Each of a drone's four spray nozzles hangs on a 13 mm rod below a motor housing. We need the piece that joins the rod to the housing, 2,000 a year.

Heights count down from the housing's flat underside. There it finds an 8 mm hole on the axis and three M3 threads, 5.5 mm deep, on a 28 mm circle. The foot of another part begins 20.5 mm from the axis. The rod's top end is to sit 31 mm down. The rod has a 2 mm cross hole, 8 mm below its top, which sets the direction of the spray fan; it faces the drone's centre, and one of the three threads lies on that same side. The rod's hose slot begins 67 mm down and must stay open.

Crop can catch the nozzle with 20 N sideways, 241 mm down. Wet with crop chemicals and washed daily. A bent rod is replaced together with this piece, using a hex key.

The piece is round about the rod's axis, so it is turned from 6061-T6 from both ends, then drilled in a jig and anodised.

A 7.9 mm pilot centres it in the housing. The 38 mm flange stays 1.5 mm clear of the neighbouring foot. At 20 N x 241 mm = 4.8 N m, a screw 33 mm from the far edge sees at most about 146 N. Three 6 mm counterbores cut into the cone behind the flange and leave 3 mm under the screw heads.

The cone narrows to a 17 mm stem that ends 57 mm down, 10 mm above the rod's slot. The 13.1 mm bore is 26 mm deep, which gives the adhesive twice the rod's diameter in length. Around it the wall is 1.95 mm; at the bore's upper end 20 N x 210 mm gives about 13 MPa.

A cross hole for a 2 mm spring pin meets the rod's hole. It sets the fan's direction and backs up the bond.

The model, in OpenSCAD:

```openscad
// Rod holder. z points up, and the housing's underside lies at z = -25.

$fn = 96;
eps = 0.01;

CLEAR_M3 = 3.4;
DRILL_POINT = 0.3;  // of the diameter
LEAD_IN = 0.7;
CLOCK_D = 2;
CLOCK_L = 8;
POD_DEPTH = 25;
POD_PAD_D = 38;
ROD_D = 13;
ROD_TOP = -56;
HOLDER_FOOT = -82;
HOLDER_FLANGE = 3;
HOLDER_PILOT = 8;
HOLDER_SCREWS = [60, 180, 300];  // angles
HOLDER_SCREW_R = 14;
HOLDER_COUNTERBORE = 6;
HOLDER_D = 17;
HOLDER_OUT = [
    [HOLDER_D - 1, HOLDER_FOOT],
    [HOLDER_D, HOLDER_FOOT + 0.5],
    [HOLDER_D, -POD_DEPTH - 15],
    [POD_PAD_D, -POD_DEPTH - 4],
    [POD_PAD_D, -POD_DEPTH],
    [HOLDER_PILOT - 0.1, -POD_DEPTH],
    [HOLDER_PILOT - 0.1, -POD_DEPTH + 1.5],
    [HOLDER_PILOT - 1.1, -POD_DEPTH + 2]
];
HOLDER_BORE = ROD_D + 0.1;

// A round piece about z, from rows of [diameter, height].
module turned(outside) {
    rotate_extrude()
        polygon([
            [0, outside[0][1]],
            for (p = outside) [p[0] / 2, p[1]],
            [0, outside[len(outside) - 1][1]]
        ]);
}

// The rod's bore, up from z = 0, with a chamfer at its mouth and a drill point at its end.
module rod_bore(d, depth) {
    turned([
        [d + 2 * LEAD_IN + 2 * eps, -eps],
        [d, LEAD_IN],
        [d, depth],
        [0, depth + DRILL_POINT * d]
    ]);
}

// What the drill takes out for a spring pin.
module clock_hole() {
    translate([0, 0, -CLOCK_L - 0.5])
        cylinder(d = CLOCK_D, h = CLOCK_L + 1.5);
}

// A screw's hole through the flange, with its counterbore below z = 0.
module screw_hole() {
    translate([0, 0, -15])
        cylinder(d = HOLDER_COUNTERBORE, h = 15);
    translate([0, 0, -1])
        cylinder(d = CLEAR_M3, h = HOLDER_FLANGE + 2);
}

difference() {
    turned(HOLDER_OUT);

    translate([0, 0, HOLDER_FOOT])
        rod_bore(HOLDER_BORE, ROD_TOP - HOLDER_FOOT);

    translate([-HOLDER_D / 2, 0, ROD_TOP - 8])
        rotate([0, -90, 0])
            clock_hole();

    for (angle = HOLDER_SCREWS)
        rotate([0, 0, angle])
            translate([HOLDER_SCREW_R, 0, -POD_DEPTH - HOLDER_FLANGE])
                screw_hole();
}
```
